Lower deck of a spraying quadcopter's body; 300 a year. The upper deck lies 42 mm above.

Datum: centre, seen from above and facing forward, x left, y rearward. Arms lie on the diagonals: u outward, v left.

- Arm roots, 48 wide, from u 161: M3 from below at u 166, 186, 206, v ±19.5; 3 mm dowels at (176, 19.5), (196, -19.5).
- Each side, repeated every 90°: posts, M3 at (137, ±40); side blocks, M3 at (153.5, ±85), dowels at (153.5, ±92); controllers, M3 at (122, ±25).
- Legs: four M3 each, ±11 by ±12.5 about (±127.3, ±67).
- Board: M3 at (±30, ±30).
- Lead clips: M3 thread at u 122, v 16.
- Cable glands, 16 mm, at (±92, 40); socket, 10 mm, at (-88, 122).

Each root pulls outward with 1.5 kN; a hard landing brings 29 N m per leg. Rinse water must drain. Keep it light.

The rotor loads lie in the plate's own plane, so a flat sheet suits them: 6061-T6, 2.5 mm thick, milled and anodised against the spray. Should a root slip under its screws, its two dowels, which have less play, take the 1.5 kN first: 750 N apiece, which is 100 MPa of bearing on 3 x 2.5 mm, well below the alloy's yield strength of about 275 MPa.

To save weight, 17 pockets are cut 1.5 mm deep from below, leaving 1 mm. The upper face stays flat for everything that stands on it. Pocket corners are R4.2, which a 5 mm cutter can follow. Under roots and leg sockets the plate keeps its full thickness. The legs' 29 N m bends it out of plane, which needs a drop test.

The outline is 322 mm across its sides, with 48 mm wide tips that reach u 210 under the roots. Screw holes are 3.2 mm and dowel holes 3.05, so the dowels set position. The lead clips get 4.2 mm holes for self-clinching nuts. Four 30 x 6 mm slots on the diagonals let water out.

The model, in build123d:

```python
"""Bottom plate."""

from collections import namedtuple
from math import cos, radians, sin
from build123d import *

M3_CLEAR = 3.2
DOWEL_CLEAR = 3.05
BODY_TURN, ARM_Z = -45, 426
PLATE, GAP = 2.5, 42
PLATE_FLOOR, POCKET_CORNER = 1, 4.2  # the plate is pocketed from below, alike on all four sides
BOTTOM_POCKETS, MIDDLE_POCKET = ((28, 52, -23, 23), (56, 79, -46, 46), (83, 116, -26, 26), (128, 155, -33, 33)), 48
DECK_Z = ARM_Z - GAP / 2  # height of the plate's upper face above the ground; in this model its lower face is z = 0
PLATE_SIDE, PLATE_TIP, PLATE_NECK = 161, 210, 193
POST_AT = (137, 40)
SIDE_AT = 158.5
BLOCK = (10, 16, 18)
BLOCK_Y = 85
BLOCK_PITCH = 7
CLINCH_HOLE = 4.2
GLAND_HOLE = 16.2
GLAND_AT = ((92, 40), (-92, 40))
JACK_HOLE = 10.2
JACK_AT = (-88, 122)
DRAIN, DRAIN_AT = (30, 6), 70  # slots in the bottom plate
STACK = 30
ESC_AT = 122
ESC_HOLE = 25
CLIP_REACH = 12
CLIP_AT = (122, 4)
ROOT_W = 48
ROOT_HOLES = [(x, y) for x in (166, 186, 206) for y in (-19.5, 19.5)]
ROOT_DOWELS = ((176, 19.5), (196, -19.5))
SKID_X = 268
SLEEVE_D = 32
LEG_Y = 67
SPLAY = 20
LEG_TOP = (DECK_Z - PLATE - SLEEVE_D / 2) / cos(radians(SPLAY))  # where the leg's axis meets the bottom plate
Socket = namedtuple("Socket", "lean head head_h length floor barrel holes thread")
LEG_SOCKET = Socket(SPLAY, (-20.5, 15, 17), 15, 47, 8, 25, (11, 12.5), 6.5)


def four(x, y):
    return [(x, y), (-x, y), (-x, -y), (x, -y)]


def round_about(points, start=0):
    """The points, repeated at each quarter turn."""
    turns = [radians(start + 90 * k) for k in range(4)]
    return [(x * cos(a) - y * sin(a), x * sin(a) + y * cos(a)) for a in turns for x, y in points]


def both_sides(x, y):
    return [(x, -y), (x, y)]


ROOT_SCREWS = round_about(ROOT_HOLES, -BODY_TURN)
POSTS = round_about(both_sides(*POST_AT))
BLOCK_X = SIDE_AT - BLOCK[0] / 2
BLOCKS = round_about(both_sides(BLOCK_X, BLOCK_Y))
DOWELS = round_about(ROOT_DOWELS, -BODY_TURN) + round_about(both_sides(BLOCK_X, BLOCK_Y + BLOCK_PITCH))
CLIP_SCREWS = round_about([(CLIP_AT[0], CLIP_AT[1] + CLIP_REACH)], -BODY_TURN)
ESC_SCREWS = round_about(both_sides(ESC_AT, ESC_HOLE))
LEG_SCREWS = [(x + u, y + v) for x, y in four(SKID_X - LEG_TOP * sin(radians(SPLAY)), LEG_Y) for u, v in four(*LEG_SOCKET.holes)]


def plate_outline():
    neck = PLATE_SIDE * 2**0.5 - PLATE_NECK
    with BuildSketch() as outline:
        Polygon(*round_about([(PLATE_NECK, -neck), *both_sides(PLATE_TIP, ROOT_W / 2), (PLATE_NECK, neck)], -BODY_TURN), align=None)
        fillet(outline.vertices().filter_by(lambda v: Vector(v).length < PLATE_TIP), 25)
        fillet(outline.vertices().filter_by(lambda v: Vector(v).length > PLATE_TIP), 1.5)
    return outline.sketch


def pockets(boxes, corners=()):
    """The pockets of one side of a plate, mirrored about its middle and repeated on all four."""
    outlines = [((x0, y0), (x1, y0), (x1, y1), (x0, y1)) for x0, x1, y0, y1 in boxes] + list(corners)
    with BuildSketch() as side:
        for outline in outlines:
            Polygon(*outline, align=None)
        fillet(side.vertices(), POCKET_CORNER)
        mirror(about=Plane.XZ)
    with BuildSketch() as plan, PolarLocations(0, 4):
        add(side.sketch)
    return plan.sketch


with BuildPart() as plate:
    extrude(plate_outline(), amount=PLATE)
    with BuildSketch():
        with PolarLocations(DRAIN_AT, 4, -BODY_TURN):
            SlotOverall(*DRAIN)
        with Locations(*GLAND_AT):
            Circle(GLAND_HOLE / 2)
        with Locations(JACK_AT):
            Circle(JACK_HOLE / 2)
    extrude(amount=PLATE, mode=Mode.SUBTRACT)
    with BuildSketch():
        add(pockets(BOTTOM_POCKETS))
        RectangleRounded(MIDDLE_POCKET, MIDDLE_POCKET, POCKET_CORNER)
    extrude(amount=PLATE - PLATE_FLOOR, mode=Mode.SUBTRACT)
    with Locations(*ROOT_SCREWS, *POSTS, *BLOCKS, *ESC_SCREWS, *LEG_SCREWS, *four(STACK, STACK)):
        Hole(M3_CLEAR / 2)
    with Locations(*DOWELS):
        Hole(DOWEL_CLEAR / 2)
    with Locations(*CLIP_SCREWS):
        Hole(CLINCH_HOLE / 2)

result = plate.part
```
